A camera housing is a tube closed by a flat cover at each end. Each joint must keep out rain and dust from 0 to 40 °C, in full sun. Datum: the middle of the housing's section, x across, y up.

- Tube and covers share one outline: 230 × 92 mm, upper corners cut off by 20 mm, lower corners rounded by 30 mm.
- The tube's wall is 2.5 mm thick. The front cover can sit up to 0.75 mm off to any side, the rear one up to 1 mm.
- Tie rods pass at (±101, 31.5) and (±102, -33), each through a hard spacer of 8 mm diameter and 2 mm length, which sets the gap between tube and cover. The spacers stand on bosses in the tube, 10.5 mm across with a 5.5 mm bore.
- The covers come off for camera repairs, and the seal should stay on the cover.
- 400 a year, two per housing.

A sawn tube end is not flat enough for a thin seal, so I use closed-cell foam sheet 3 mm thick. The spacers stop the covers at 2 mm, which squeezes it by a third however hard the nuts are tightened.

The frame follows the common outline and is 6 mm wide. The wall is only 2.5 mm, so even with the rear cover 1 mm off, at least 1.5 mm of it still presses on foam, except at the tie rods.

Round each tie rod the frame widens to a ring of 7 mm radius with a hole of 8.2 mm. The spacer drops through with 0.1 mm to spare, and nearly 3 mm of foam surround it, trimmed to 1.9 mm where the outline is nearer. With the rear cover 1 mm off, only 0.9 mm of that still presses on the tube. On the hole's inner side the foam reaches past the boss, so only 1.15 mm of it presses there, and 0.15 mm with the rear cover 1 mm off the other way. This is the seal's narrowest place, so the covers must be set flush with the tube before the nuts are tightened.

The shape is flat and all cuts go straight through, so a steel-rule die stamps it in one stroke. An adhesive back keeps it on the cover when the housing is opened.

CAD program (CadQuery, mm):

```python
"""Head gasket."""

import math
import cadquery as cq

HEAD_W = 230
HEAD_H = 92
HEAD_CHAMFER = 20
HEAD_ROUND = 30
PORTS = [(-101, 31.5), (101, 31.5), (-102, -33), (102, -33)]
HEAD_GASKET_T = 3
HEAD_GASKET_W = 6
LIMITER_D = 8


def head_outline(inset=0):
    x, y, slant = HEAD_W / 2 - inset, HEAD_H / 2 - inset, HEAD_CHAMFER - inset * (2 - math.sqrt(2))
    return (
        cq.Workplane("XY")
        .polyline([(-x, -y), (x, -y), (x, y - slant), (x - slant, y), (slant - x, y), (-x, y - slant)])
        .close()
        .extrude(HEAD_GASKET_T)
        .edges("|Z and (not <Y)")
        .fillet(3)
        .edges("|Z and <Y")
        .fillet(HEAD_ROUND - inset)
    )


# spacers on the tie rods let it be squeezed by a third
limiter_rims = cq.Workplane("XY").pushPoints(PORTS).circle(LIMITER_D / 2 + 3).extrude(HEAD_GASKET_T)
limiter_holes = cq.Workplane("XY").pushPoints(PORTS).circle(LIMITER_D / 2 + 0.1).extrude(HEAD_GASKET_T)

gasket = (
    head_outline()
    .cut(head_outline(HEAD_GASKET_W))
    .union(limiter_rims.intersect(head_outline()))
    .cut(limiter_holes)
)

result = gasket
```
